In our mist basin the fan blows down through the lid right beside the outlet, and air would short-cut from one to the other without picking up mist. Put something between them.

Measure from the fan's axis at the lid's underside. The fan's opening ends 38 mm behind that axis. The outlet's opening starts at 69 mm and leads into a pipe of 59 mm bore. The basin is 181 mm wide inside at 45 mm below the lid. Liquid normally stands 62 mm below the lid, and can rise to about 47 mm if a valve sticks. The lid is polypropylene.

The only load is the air of a 3 W fan. Everything there is wet with dilute peroxide. 200 a year.

A plain wall hanging from the lid sends the air down across the liquid before it can rise. It is a rectangle of 170 × 45 mm, laser-cut from 3 mm polypropylene sheet, the lid's own plastic, so it can be welded along its upper edge without screws or holes.

The depth is a balance. At 45 mm it stays just clear of the liquid even when a valve sticks, at 47 mm. At the normal level a slot of 17 mm remains below it: 170 × 17 = 2,890 mm². The outlet pipe has 2,730 mm², so the wall does not throttle the fan.

The width leaves about 5 mm at each side, enough to lower the lid without scraping the basin. The air pushes only lightly, and 3 mm is stiff enough for that and thick enough to weld.

The part in FreeCAD (millimetres):

```python
"""Baffle, drawn lying flat with its middle at the origin.

The edge at Y = 22.5 is welded to the lid's underside, centred across on the fan's axis.
The face at Z = 3 looks toward the fan and stands 43 mm behind that axis.
"""

import FreeCAD as App
import Part
from FreeCAD import Vector

BAFFLE = (170, 45, 3)


def slab(w, l, z0, z1, at=((0, 0),), r=0):
    """Rectangular pads from z0 to z1."""
    pads = []
    for x, y in at:
        pad = Part.makeBox(w, l, z1 - z0, Vector(x - w / 2, y - l / 2, z0))
        if r:
            corners = [
                e for e in pad.Edges
                if abs(e.Vertexes[0].Z - e.Vertexes[-1].Z) > (z1 - z0) / 2
            ]
            pad = pad.makeFillet(r, corners)
        pads.append(pad)
    return pads[0].multiFuse(pads[1:]).removeSplitter() if len(pads) > 1 else pads[0]


baffle = slab(*BAFFLE[:2], 0, BAFFLE[2], r=1)

result = baffle
Part.show(result)
```
